This piece is the body of an electric milk separator: it encloses the motor and carries everything above. Datum: its foot. The back is at 90 degrees.

Below is a base 161 across, with a centring rim 154.2 across and 2 high, broken at the three screws and at the gland. Three 2.9 x 13 screws come up through its 2.5 mm plate at radius 75.5, at 90, 210 and 330 degrees.

Above, at height 140, sits a plastic well. Its spigot, 96.4 across, carries an O-ring of 2.5 cord. Three 2.9 mm screws reach 8 down from the top face at radius 53.5, at 30, 150 and 270 degrees.

Inside hangs a motor 66 across, from height 39 up. Its ears reach radius 49 at height 121, and it goes in from below.

On the front goes a potentiometer: M10 bush 9 long with a 5 mm nut, 2.7 mm peg 10 from its axis, and a 36 mm knob turning 270 degrees. An M12 cable gland enters at 60 degrees, at height 12.

Load 160 N from above; milk runs down the outside. 10,000 a year.

The wide base and narrow well suggest a flared shell: 161 across at the foot, 124 at the top. It opens downward, so one core draws out and the motor follows the same way in. I injection mould it in flame-retardant PC-ABS with a 2.5 wall.

At the top a rebate, 100.4 across and 3 deep, leaves 2.0 for the 2.5 cord, a squeeze of 20%. Bosses with 2.3 pilots take the thread-forming screws at both ends.

The front wall leans 17 degrees, so the potentiometer gets a flat seat of its own. It is 3.5 thick, which leaves 5.5 of the bush for the 5 mm nut. A ring surrounds the knob, and seven marks are spread over its 270 degrees. Ring and marks need a slide in the mould. The cut for the marks starts 1 mm in front of the panel nut's seat, because the wall curves out at the top mark: begun level with that seat, it would leave the mark's last 2.6 mm under a skin up to 0.2 thick, which no slide can form.

The gland also gets flat seats, 3.5 apart. The holes for bush, peg and gland are drilled after moulding.

The part in CadQuery (millimetres):

```python
"""Housing."""

import math
import cadquery as cq

WALL = 2.5
UP = (True, True, False)
LEG_ANGLE = 90
BASE_SCREW_AT, WELL_SCREW_AT, WELL_SCREW_ANGLE = 75.5, 53.5, 30
SCREW_L = 13
SCREW_PILOT = 2.3
BOSS_D = 6.4
HOUSING_H, HOUSING_R, FLARE_FOOT, FLARE_HEAD, WAIST_R = 140, 80.5, (80, 21), (62.7, 78), 62
OPENING_R, REBATE_R, REBATE_H = 48.5, 50.2, 3  # an O-ring 96 x 2.5 in the rebate seals the well to the housing
KNOB_Z, BEZEL_R = 42, 20.5
PANEL_T, PANEL_HOLE = 3.5, 10.2
TICKS, TICK_AT, TICK_L = 7, 27, 7  # dial round the knob
GLAND_Z = 12
GLAND_ANGLE = 60
GLAND_HOLE = 12.2
GLAND_WALL = 3.5
POT_PEG_AT, POT_PEG_HOLE = 10, 3  # its peg keeps it from turning
KNOB_SWING = 270
LEAN = math.atan2(FLARE_FOOT[0] - FLARE_HEAD[0], FLARE_HEAD[1] - FLARE_FOOT[1])
FLARE = cq.Plane((0, (KNOB_Z - FLARE_FOOT[1]) * math.tan(LEAN) - FLARE_FOOT[0], KNOB_Z), (1, 0, 0), (0, -math.cos(LEAN), math.sin(LEAN)))
PANEL = cq.Workplane(FLARE).workplane(offset=0.3).plane
INLET = cq.Plane(
    cq.Location((0, 0, 0), (0, 0, 1), GLAND_ANGLE + 90)
    * cq.Location((0, 0.15 - HOUSING_R, GLAND_Z))
    * cq.Location((0, 0, 0), (1, 0, 0), 89)
)  # leans by its draft
HOUSING_LINE = [(HOUSING_R, 0), (*FLARE_FOOT, 12), (*FLARE_HEAD, 130), (WAIST_R, HOUSING_H, 1), (OPENING_R, HOUSING_H)]


def outline(*points):
    """A sketch through corners (u, v), or (u, v, fillet radius)."""
    corners = [p[:2] for p in points]
    sketch = cq.Sketch().polygon([*corners, corners[0]])
    for u, v, radius in (p for p in points if len(p) == 3):
        sketch = sketch.vertices(cq.NearestToPointSelector((u, v, 0))).fillet(radius).reset()
    return cq.Workplane("XZ").placeSketch(sketch)


def parallel(line, t):
    """The line moved t to its left, with concentric fillets and square ends."""
    ways = [(cq.Vector(*b[:2]) - cq.Vector(*a[:2])).normalized() for a, b in zip(line, line[1:])]
    normals = [cq.Vector(-w.y, w.x) for w in ways]
    first, last = (cq.Vector(1 / n.x, 0) if abs(n.x) > abs(n.y) else cq.Vector(0, 1 / n.y) for n in (normals[0], normals[-1]))
    steps = [first, *((a + b) * (1 / (1 + a.dot(b))) for a, b in zip(normals, normals[1:])), last]
    turns = [0, *(math.copysign(t, a.cross(b).z * t) for a, b in zip(ways, ways[1:])), 0]
    return [(p[0] + t * s.x, p[1] + t * s.y, *(max(r - k, 0.5) for r in p[2:])) for p, s, k in zip(line, steps, turns)]


def wall(line, t):
    """The section of a wall that lies left of the line."""
    return outline(*line, *parallel(line, t)[::-1])


def three(radius, angle=0, z=0):
    return cq.Workplane(origin=(0, 0, z)).polarArray(radius, angle, 360, 3)


def cones(places, bottom_r, top_r, height):
    """A cone that stands on each point of a workplane."""
    cone = cq.Solid.makeCone(bottom_r, top_r, height)
    return places.eachpoint(lambda place: cone.moved(place), True)


def housing_body(inset=0):
    """All that lies inside the housing's outer face, or inside a face inset from it."""
    line = parallel(HOUSING_LINE, inset)
    return outline((0, 0), *line, (0, line[-1][1])).revolve()


def housing_moulding():
    seat = cq.Workplane(PANEL).workplane(offset=-PANEL_T)  # seat of the potentiometer
    nut_seat = (  # seat of the gland's nut
        cq.Workplane(INLET)
        .workplane(offset=-GLAND_WALL)
        .box(30, 2 * GLAND_Z + 10, WALL, centered=UP)
    )
    inside = (
        cq.Workplane()
        .union(cones(three(BASE_SCREW_AT, LEG_ANGLE), BOSS_D / 2, BOSS_D / 2 + 0.4, 40))
        .union(cones(three(WELL_SCREW_AT, WELL_SCREW_ANGLE, HOUSING_H - 1 - SCREW_L), BOSS_D / 2, BOSS_D / 2 + 0.2, SCREW_L))
        .union(cones(seat, 12, 18, 1.7))
        .union(nut_seat)
        .intersect(housing_body(1))
    )

    ring = cq.Workplane(PANEL).workplane(offset=-6)  # ring round the knob, and the seat of its nut
    gland_seat = (  # seat of the gland
        cq.Workplane(INLET)
        .workplane(offset=-WALL)
        .center(0, -GLAND_Z / 2)
        .box(18, GLAND_Z + 18, WALL, centered=UP)
    )
    below = cq.Workplane(origin=(0, 0, -20)).box(200, 200, 20, centered=UP)
    outside = (
        cq.Workplane()
        .union(cones(ring, BEZEL_R + 2.5, BEZEL_R, 7))
        .cut(cones(ring, BEZEL_R - 4, BEZEL_R - 1.5, 7))
        .union(cones(ring, 14, 12, 6))
        .union(gland_seat)
        .cut(below)
        .cut(housing_body(1))
    )

    tick_bars = (
        cq.Workplane(PANEL)
        .polarArray(TICK_AT, 90 - KNOB_SWING / 2, KNOB_SWING, TICKS)
        .rect(TICK_L, 1.2)
        .each(lambda wire: cq.Solid.extrudeLinear(cq.Face.makeFromWires(wire), cq.Vector(0, 12, 0)))
    )
    ticks = cq.Workplane().union(tick_bars.translate((0, -1, 0))).cut(housing_body(0.4))  # starts clear of the wall, which curves out at the top mark

    top, ledge = HOUSING_H, HOUSING_H - REBATE_H
    rim = outline((OPENING_R, top - 1), (REBATE_R + 1.9, top - 1), (REBATE_R + 1.8, ledge - 2), (OPENING_R, ledge - 2)).revolve()
    rebate = outline((0, top), (REBATE_R + 0.3, top), (REBATE_R, top - 0.5), (REBATE_R, ledge), (0, ledge)).revolve()
    return (
        wall(HOUSING_LINE, WALL)
        .revolve()
        .union(inside)
        .union(outside)
        .union(rim)
        .cut(rebate)
        .cut(ticks)
        .cut(cones(three(BASE_SCREW_AT, LEG_ANGLE), SCREW_PILOT / 2, SCREW_PILOT / 2 - 0.2, 24))
        .cut(cones(three(WELL_SCREW_AT, WELL_SCREW_ANGLE, HOUSING_H - SCREW_L + 1), SCREW_PILOT / 2 - 0.1, SCREW_PILOT / 2, SCREW_L - 1))
    )


result = (
    housing_moulding()
    .cut(cq.Workplane(PANEL).cylinder(10, PANEL_HOLE / 2))
    .cut(cq.Workplane(PANEL).center(POT_PEG_AT, 0).cylinder(10, POT_PEG_HOLE / 2))
    .cut(cq.Workplane(INLET).cylinder(10, GLAND_HOLE / 2))
)
```
